In a small reversible gearbox, this pinion takes torque from a wheel fixed to it and drives a 30-tooth wheel 9.6 mm away: module 0.4, 20°, profile shift -0.3. It turns greased on a fixed 1.5 mm pin, in 4 mm of axial room that must keep about 0.2 mm of play. Measured from its lower end, the fixed wheel (bore 2.8 mm, width 1 mm) lies at 0.3 to 1.3 mm and the driven wheel at 2.15 to 3.45 mm. Running torque is 30 mN m at up to 163 rpm, a jam brings 0.14 N m, and 100,000 are needed a year.

The centre distance sets the teeth: 2 × 9.6 / 0.4 = 48, less 30, leaves 18. A profile shift of +0.3 matches the wheel's and thickens the roots.

The pinion is 3.8 mm long, which leaves the 0.2 mm of play. Its first 1.3 mm is a 2.83 mm spigot, 0.03 mm tight in the fixed wheel. The wheel stops on the ends of the teeth, and 0.3 mm of spigot stands past it as the thrust face. The teeth fill the other 2.5 mm and cover the driven wheel with room at both ends.

The bore is 1.55 mm, a close running fit on the pin. Pressing the wheel on squeezes the spigot, so the bore is 0.05 mm wider there and can't bind.

At roughly 500 MPa on the flanks, quenched and tempered 42CrMo4 is enough. The pinion is turned and hobbed from such bar, and the small spigot lets the hob run out.

The model, in CadQuery:

```python
"""Third pinion."""

import math
import cadquery as cq


def polar(radius, angle, about=(0, 0)):
    return (about[0] + radius * math.cos(math.radians(angle)), about[1] + radius * math.sin(math.radians(angle)))


PRESS = 0.03  # a shaft over its hole
PIN_PLAY = 0.05  # a bore over its stock pin
END_PLAY = 0.2
EDGE = 0.15  # lead-in on small round pieces
CASE_H = 10
FRONT_T, REAR_T = 1.5, 1.2
ROOM_H = CASE_H - FRONT_T - REAR_T
PRESSURE_ANGLE = 20
TOOTH_DEPTH, ROOT_ROUND = 2.25, 0.3  # in modules
THINNING = 0.02  # off each tooth, for backlash


def tip_d(module, teeth, shift):
    return module * (teeth + 2 + 2 * shift)


MODULE, PINION_TEETH, SHIFT = 0.4, 18, 0.3
THIN_PIN = 1.5
SPIGOT_PROUD = 0.3  # the spigot's end is the cluster's thrust face
SPIGOT_RELIEF = 0.05  # a close-running bore is this much wider in the spigot, which shrinks in its wheel
SMALL_SEAT = 2.8
MIDDLE_WHEEL_W = 1
STACK_ROOM = ROOM_H - END_PLAY
LONG_SLEEVE_L = 1.9
FAST_PINION_L = STACK_ROOM - 2 * LONG_SLEEVE_L
THIRD_PINION_L = STACK_ROOM - FAST_PINION_L
BORE = THIN_PIN + PIN_PLAY


def tooth_outline(module, teeth, shift, height):
    """Involute spur teeth, the first one on +x."""
    pressure = math.radians(PRESSURE_ANGLE)
    pitch_r = module * teeth / 2
    base_r = pitch_r * math.cos(pressure)
    tip_r = tip_d(module, teeth, shift) / 2
    root_r = tip_r - TOOTH_DEPTH * module
    foot_r = root_r + ROOT_ROUND * module
    start_r = max(base_r, foot_r)
    middle_r = (start_r + tip_r) / 2
    thickness = module * (math.pi / 2 + 2 * shift * math.tan(pressure)) - THINNING
    step = 360 / teeth

    def flank(radius, tooth, side):
        roll = math.acos(min(base_r / radius, 1))
        half = thickness / (2 * pitch_r) + math.tan(pressure) - pressure - math.tan(roll) + roll
        return polar(radius, tooth * step + side * math.degrees(half))

    outline = cq.Workplane("XY", origin=(0, 0, height)).moveTo(*flank(foot_r, 0, -1))
    for tooth in range(teeth):
        if foot_r < base_r:
            outline = outline.lineTo(*flank(base_r, tooth, -1))
        outline = (
            outline.threePointArc(flank(middle_r, tooth, -1), flank(tip_r, tooth, -1))
            .threePointArc(polar(tip_r, tooth * step), flank(tip_r, tooth, 1))
            .threePointArc(flank(middle_r, tooth, 1), flank(start_r, tooth, 1))
        )
        if foot_r < base_r:
            outline = outline.lineTo(*flank(foot_r, tooth, 1))
        outline = outline.threePointArc(polar(root_r, (tooth + 0.5) * step), flank(foot_r, tooth + 1, -1))
    return outline.close()


spigot_l = SPIGOT_PROUD + MIDDLE_WHEEL_W
teeth = tooth_outline(MODULE, PINION_TEETH, SHIFT, spigot_l).extrude(THIRD_PINION_L - spigot_l)
relief = cq.Workplane("XY").circle((BORE + SPIGOT_RELIEF) / 2).extrude(spigot_l)

result = (
    cq.Workplane("XY")
    .circle((SMALL_SEAT + PRESS) / 2)
    .extrude(spigot_l)
    .faces("<Z")
    .edges()
    .chamfer(EDGE)
    .union(teeth)
    .faces("<Z")
    .workplane(origin=(0, 0, 0))
    .cskHole(BORE, BORE + 2 * EDGE, 90)
    .cut(relief)
)
```
